A carriage is driven along a helical rack by this pinion, which sits on a gearbox shaft turning at up to 600 rpm. The carriage must reach at least 1.8 m/s with 400 N of thrust, for two shifts a day. The rack is module 2, right-handed at 19.53 degrees, hardened and 24 mm wide. Measured along the axis from the shaft's shoulder, it lies between 64 and 88 mm, and the beam's floor begins at 88 mm. The shaft is 22 mm in diameter and 36 mm long, with a 6 mm key 28 mm long and an M8 thread in its end. The pinion enters through an 83 mm window. 150 are made a year.

At 600 rpm, 1.8 m/s needs 180 mm a turn. Thirty left-handed teeth give 200 mm and 2.0 m/s. The tips measure 68 mm across and pass the window.

The rack lies well beyond the shaft's end, so a 40 mm hub carries the teeth out to it. The pinion is 86 mm long, which keeps it 2 mm off the beam's floor, and its 25 mm of teeth cover 22 mm of the rack.

The bore is 37 mm long, 1 mm more than the shaft, so a washer and end screw clamp the hub against the shoulder. They sit at the bottom of a 32 mm recess. The 4 mm wall around it carries about 18 N m of bending, only 5 N/mm².

16MnCr5 is turned, broached and hobbed; the hub is thinner than the tooth root, so the hob runs out freely. The teeth are case-hardened to match the rack, and the bore is ground afterwards.

CAD program (build123d, mm):

```python
"""X pinion. z = 0 is the toothed end, next to the beam's floor; the other end, z = 86, bears on the shaft's shoulder."""

import math
from build123d import *

BLOCK_H = 28
MODULE, PRESSURE_ANGLE, HELIX, BACKLASH = 2, 20, 19.528, 0.08  # catalogue helix, 19 deg 31 min 42 s
TOOTH_PITCH = math.pi * MODULE / math.cos(math.radians(HELIX))
TOOTH_SLANT = math.tan(math.radians(HELIX))
FLANK_ANGLE = math.atan(math.tan(math.radians(PRESSURE_ANGLE)) / math.cos(math.radians(HELIX)))
X_TEETH = 30


def pitch_r(teeth):
    return teeth * TOOTH_PITCH / (2 * math.pi)


SHAFT_D = 22
COLLAR_L = 12
SEAT_L = 36
KEY_W = 6
KEYWAY_TO = 13.8
PINION_W, HUB_D, HUB_R, RECESS_D, RECESS_R, KEYWAY_R, PINION_CHAMFER = 25, 40, 1, 32, 0.8, 0.5, 0.5
PINION_BORE_L = SEAT_L + 1  # longer than the shaft, so that the end screw clamps the hub
FLOOR_Y = 42
SLIDE_T = 20
MOUNT_T = 10
BACK_Y = -BLOCK_H - SLIDE_T
X_PINION_LIFT = 2
X_REACH = FLOOR_Y - X_PINION_LIFT - (BACK_Y - MOUNT_T)
X_PINION_L = X_REACH - COLLAR_L
STANDING = (Align.CENTER, Align.CENTER, Align.MIN)


def helical_teeth(teeth, wide, backlash):
    """A left-handed involute wheel on z = 0, where one tooth points along +x."""
    r = pitch_r(teeth)
    base, root, tip = r * math.cos(FLANK_ANGLE), r - 1.25 * MODULE, r + MODULE

    def involute(angle):
        return math.tan(angle) - angle

    def flank(radius, side, middle):
        half = (TOOTH_PITCH / 2 - backlash) / (2 * r) + involute(FLANK_ANGLE) - involute(math.acos(min(base / radius, 1)))
        return radius * math.cos(middle + side * half), radius * math.sin(middle + side * half)

    radii, step = [root + (tip - root) * k / 8 for k in range(9)], 2 * math.pi / teeth
    with BuildSketch() as wheel:
        with BuildLine():
            for middle in (k * step for k in range(teeth)):
                Spline(*[flank(radius, -1, middle) for radius in radii])
                RadiusArc(flank(tip, -1, middle), flank(tip, 1, middle), -tip)
                Spline(*[flank(radius, 1, middle) for radius in radii[::-1]])
                RadiusArc(flank(root, 1, middle), flank(root, -1, middle + step), -root)
        make_face()
    return Solid.extrude_linear_with_rotation(wheel.face(), (0, 0, 0), (0, 0, wide), -math.degrees(wide * TOOTH_SLANT / r))


teeth = X_TEETH
length = X_PINION_L

wheel, recess = helical_teeth(teeth, PINION_W, BACKLASH), length - PINION_BORE_L
with BuildPart() as part:
    add(wheel)
    with Locations((0, 0, PINION_W)):
        Cylinder(HUB_D / 2, length - PINION_W, align=STANDING)
    fillet(part.edges().filter_by(GeomType.CIRCLE).filter_by(lambda e: e.is_closed).sort_by(Axis.Z)[0], HUB_R)
    with Locations(Plane.XY.reverse()):
        CounterBoreHole(SHAFT_D / 2, RECESS_D / 2, recess, length)
    fillet(part.faces().filter_by(Plane.XY).filter_by_position(Axis.Z, recess, recess).face().outer_wire().edges(), RECESS_R)
    chamfer(part.edges().group_by(Axis.Z)[-1], PINION_CHAMFER)
    with BuildSketch():
        RectangleRounded(KEYWAY_TO, KEY_W, KEYWAY_R, align=(Align.MIN, Align.CENTER))
    extrude(amount=length, mode=Mode.SUBTRACT)

result = part.part
```
